Close the outboard side of a wheel arm's gear case. Datum: the arm's pivot axis at the case's inboard face, x aft, y up, z outboard.

The joint face is at z 7.5. The case's outline is four circles: radius 14 at the pivot, 15.5 at (12.4, 10.4) and (28.2, 14.1), 19.1 at (47, 8). Gear clusters turn on 2 mm pins at the middle two. The pins end at z 14.3, the clusters at z 9.5 and 12.8. At (47, 8) a 5.95 mm steel axle ends at z 14.9, its gear at z 12.8. You carry the axle's end: 27 N at the drive's torque limit, about 11 N in steady running at 95 rpm.

The arm swings 30 degrees on a fixed 3 mm steel pin that reaches in to z 10.5. A tension spring of 0.6 mm wire hooks on at (0.8, 36), z 9.5, and pulls aft with 6.8 N. Screw bosses in the case: (-6.5, 16.5), (25.5, -4), (59.5, 25.5). A wall stands at z 16. Dusty; 30,000 a year.

Two steel parts run in this lid, and there is no depth for bushes before the wall at z 16. Acetal slides on steel unaided, so I mould the whole lid in it. The axle bears on about 1.2 mm of full diameter: 27 / (6 x 1.2) = 3.8 MPa at the torque limit. In steady running it is 11 / (6 x 1.2) = 1.5 MPa at 30 mm/s, so 0.05 MPa m/s, half of the 0.1 or so that dry acetal bears on steel. The pivot pin gets a bore 5.8 mm deep, in a boss that grows inward and a pad that stands 0.8 mm proud. The pin takes up 5.3 mm of it. If the bore ended at z 10.5, just where the pin does, a pin pressed in too far would push the arm inboard, so bore and boss both reach 0.5 mm further in, to z 10 and z 8.8.

Bosses inside stop 0.2 mm short of each cluster and take the ends of the gear pins. The first seat is round and locates the lid. The second is a slot, 0.4 mm longer toward the first, so that scatter in the pins' distance cannot keep the lid from closing.

A horn reaches up to the spring. It is cut away on both faces to a 2 mm lug with a 2.2 mm hole, which leaves the hook room. Three ears, 2 mm thick, take the 2.2 mm screws.

CAD program (CadQuery, mm):

```python
"""Left arm lid."""

import cadquery as cq
from math import acos, atan2, cos, degrees, dist, radians, sin, tan

WALL, LEAST_DRAFT = 2, 0.55
ROOT_R = WALL / 4
CLEAR = {2.2: 2.4, 2.6: 2.9}
MODULE = 0.6
SHIFT = 0.3
PINION, WHEEL_TEETH, AXLE_TEETH = 12, 42, 54
CASE_WALL, CASE_SPLIT, CASE_DEPTH, TIP_ROOM = 1.7, 7.5, 15, 0.8
CLUSTER_Z, STAGE_STEP, GEAR_W, PINION_W = 2.3, 3.3, 2.8, 4.4
PIN_D = 2
PIN_FLOOR = 0.5
PIN_SLOT = 0.4  # a lid's second pin seat is so much longer than wide, toward the first
BUSH_L = 8
PIVOT = (-30, 23)
AXLE = (17, 31)
ARM_Y = 137.5
SLEEVE_R = 14
HORN_R = 36
HORN_W = 7
SPRING_Y = 147


def slope(angle):
    return tan(radians(angle))


def polar(r, angle, centre=(0, 0)):
    return centre[0] + r * cos(radians(angle)), centre[1] + r * sin(radians(angle))


def heading(a, b):
    return degrees(atan2(b[1] - a[1], b[0] - a[0]))


def peg(at, d, z0, z1, draft=0.7):
    """Diameter d at z0, narrowing by the draft toward z1."""
    height = abs(z1 - z0)
    base, way = cq.Vector(at[0], at[1], z0), cq.Vector(0, 0, 1 if z1 > z0 else -1)
    return cq.Workplane(obj=cq.Solid.makeCone(d / 2, d / 2 - height * slope(draft), height, base, way))


def bore(at, d, z0, z1):
    return cq.Workplane(origin=(at[0], at[1], z0)).circle(d / 2).extrude(z1 - z0)


def lead_in(at, d, mouth, way, size=0.3):
    """The chamfer at the mouth of a hole of diameter d that runs that way along z."""
    return peg(at, d + 2 * size, mouth, mouth + way * (size + 0.1), 45)


def centres(module, a, b):
    return module * (a + b) / 2


def tip_r(module, teeth, shift):
    return module * (teeth / 2 + 1 + shift)


def between(a, b, from_a, from_b):
    """The place at those distances from a and b, to the left of the line from a to b."""
    span = dist(a, b)
    return polar(from_a, heading(a, b) + degrees(acos((from_a**2 + span**2 - from_b**2) / (2 * from_a * span))), a)


STAGE = centres(MODULE, PINION, WHEEL_TEETH)
LOBE_R = tip_r(MODULE, WHEEL_TEETH, -SHIFT) + TIP_ROOM + CASE_WALL
OUTPUT_Z = (CLUSTER_Z + 2 * STAGE_STEP, CLUSTER_Z + STAGE_STEP + GEAR_W + PINION_W)
INNER_DEPTH = CASE_DEPTH - CASE_WALL
ARM_AXLE = (AXLE[0] - PIVOT[0], AXLE[1] - PIVOT[1])
ARM_SHAFTS = [(0, 0), polar(STAGE, 40), between(polar(STAGE, 40), ARM_AXLE, STAGE, centres(MODULE, PINION, AXLE_TEETH)), ARM_AXLE]
ARM_LOBES = list(zip(ARM_SHAFTS, (SLEEVE_R, LOBE_R, LOBE_R, tip_r(MODULE, AXLE_TEETH, -SHIFT) + TIP_ROOM + CASE_WALL)))
ARM_EARS = [(-6.5, 16.5), (25.5, -4), (59.5, 25.5)]


def ear(at, lobes, z0, z1):
    """A flat ear from that screw to the nearest lobe."""
    centre = min(lobes, key=lambda lobe: dist(at, lobe[0]) - lobe[1])[0]
    return (
        cq.Workplane()
        .box(11.2, 6.4, z1 - z0, centered=(False, True, False))
        .edges("|Z and <X")
        .fillet(3.1)
        .translate((-3.2, 0, 0))
        .rotate((0, 0, 0), (0, 0, 1), heading(at, centre))
        .translate((at[0], at[1], z0))
    )


def pin_boss(at, floor, low):
    """Hangs from the floor of the lid, with a rounded root."""
    r = min(ROOT_R, 0.8 * (floor - low))
    foot = cq.Workplane(origin=(at[0], at[1], floor)).rect(4.8 + 4 * r, 4.8 + 4 * r).extrude(0.2)
    return peg(at, 4.8, floor, low).union(foot).edges("%CIRCLE").edges(">Z").fillet(r)


def gear_lid(lobes, ears, pin_seats, extra):
    """The first pin locates the lid and the second clocks it: its seat is a slot, which takes up the scatter of their distance."""
    (first_pin, first_low), (second_pin, second_low) = pin_seats
    lid = extra
    for at, r in lobes:
        lid = lid.union(peg(at, 2 * r, CASE_SPLIT, CASE_DEPTH, 0.6))
    for at, _ in ears:
        lid = lid.union(ear(at, lobes, CASE_SPLIT, CASE_SPLIT + 2))
    for at, r in lobes:
        hollow = peg(at, 2 * (r - CASE_WALL), CASE_SPLIT, INNER_DEPTH, 0.6)
        lid = lid.cut(hollow.faces(">Z").edges().fillet(CASE_WALL / 2))
    for at, low in pin_seats:
        lid = lid.union(pin_boss(at, INNER_DEPTH, low))
    for at, size in ears:
        lid = lid.cut(bore(at, CLEAR[size], 7, 10))
    lid = lid.cut(peg(first_pin, PIN_D + 0.14, 8, CASE_DEPTH - PIN_FLOOR, LEAST_DRAFT))
    lid = lid.cut(lead_in(first_pin, PIN_D + 0.1, first_low, 1))
    for z, width, depth, taper in ((8, PIN_D + 0.14, CASE_DEPTH - PIN_FLOOR - 8, LEAST_DRAFT), (second_low, PIN_D + 0.7, 0.4, 45)):  # the slot and its lead-in
        lid = lid.cut(
            cq.Workplane(origin=(second_pin[0], second_pin[1], z))
            .slot2D(PIN_SLOT + width, width, heading(first_pin, second_pin))
            .extrude(depth, taper=taper)
        )
    return lid


def cluster_seats(shafts):
    """Thrust faces of the two clusters in the lid."""
    lows = [CLUSTER_Z, CLUSTER_Z + STAGE_STEP]
    return [(at, z + GEAR_W + PINION_W + 0.2) for at, z in zip(shafts[1:3], lows)]


ARM_BUSH_Z = -6
AXLE_D = 5.95
AXLE_GEAR_Z = (ARM_BUSH_Z + BUSH_L + 0.2, OUTPUT_Z[1])
ARM_PIN = (3, 10)
ARM_PIN_Y = 148
ARM_PIN_ROOM = 0.5  # beyond the pin's end, so that a pin pressed in too far doesn't push the arm inboard
SPRING_EYE, LUG_T = (0.8, 2.2), 2  # from the horn's middle, and its diameter


def horn(z0, z1):
    length = HORN_R + HORN_W / 2

    def section(inset):
        return cq.Sketch().rect(HORN_W - 2 * inset, length - 2 * inset).vertices(">Y").fillet(3.4 - inset)

    top = section((z1 - z0) * slope(0.7)).moved(cq.Location((0, 0, z1 - z0)))
    return cq.Workplane(origin=(0, length / 2, z0)).placeSketch(section(0), top).loft(ruled=True)


def hook_room(z0, z1):
    """Beside the lug, for the spring's hook."""
    length, width, growth = HORN_W + 1.6, 3.4, 2 * abs(z1 - z0) * slope(2)
    return (
        cq.Workplane(origin=((HORN_W - 1.6) / 2, HORN_R, z0))
        .rect(length, width)
        .workplane(offset=z1 - z0)
        .rect(length + growth, width + growth)
        .loft(ruled=True)
    )


def make_left_arm_lid():
    seat, face, lug, thrust = ARM_PIN_Y - ARM_Y - ARM_PIN_ROOM, CASE_DEPTH + 0.8, SPRING_Y - ARM_Y, AXLE_GEAR_Z[1] + 0.2
    return (
        gear_lid(ARM_LOBES, [(at, 2.2) for at in ARM_EARS], cluster_seats(ARM_SHAFTS), horn(CASE_SPLIT, CASE_SPLIT + 4))
        .union(peg((0, 0), 6.6, INNER_DEPTH + 0.5, seat - 1.2))
        .union(peg((0, 0), 7, CASE_DEPTH - 0.5, face))
        .union(peg(ARM_AXLE, 10, INNER_DEPTH + 0.5, thrust))
        .cut(peg((0, 0), ARM_PIN[0] + 0.14, face, seat, LEAST_DRAFT))
        .cut(lead_in((0, 0), ARM_PIN[0] + 0.14, face, -1))
        .cut(bore(ARM_AXLE, AXLE_D + 0.12, 12, 16))
        .cut(lead_in(ARM_AXLE, AXLE_D + 0.12, thrust, 1))
        .cut(hook_room(lug - LUG_T / 2, CASE_SPLIT - 1))
        .cut(hook_room(lug + LUG_T / 2, CASE_DEPTH))
        .cut(bore((SPRING_EYE[0], HORN_R), SPRING_EYE[1], 7, 12))
    )


result = make_left_arm_lid()
```
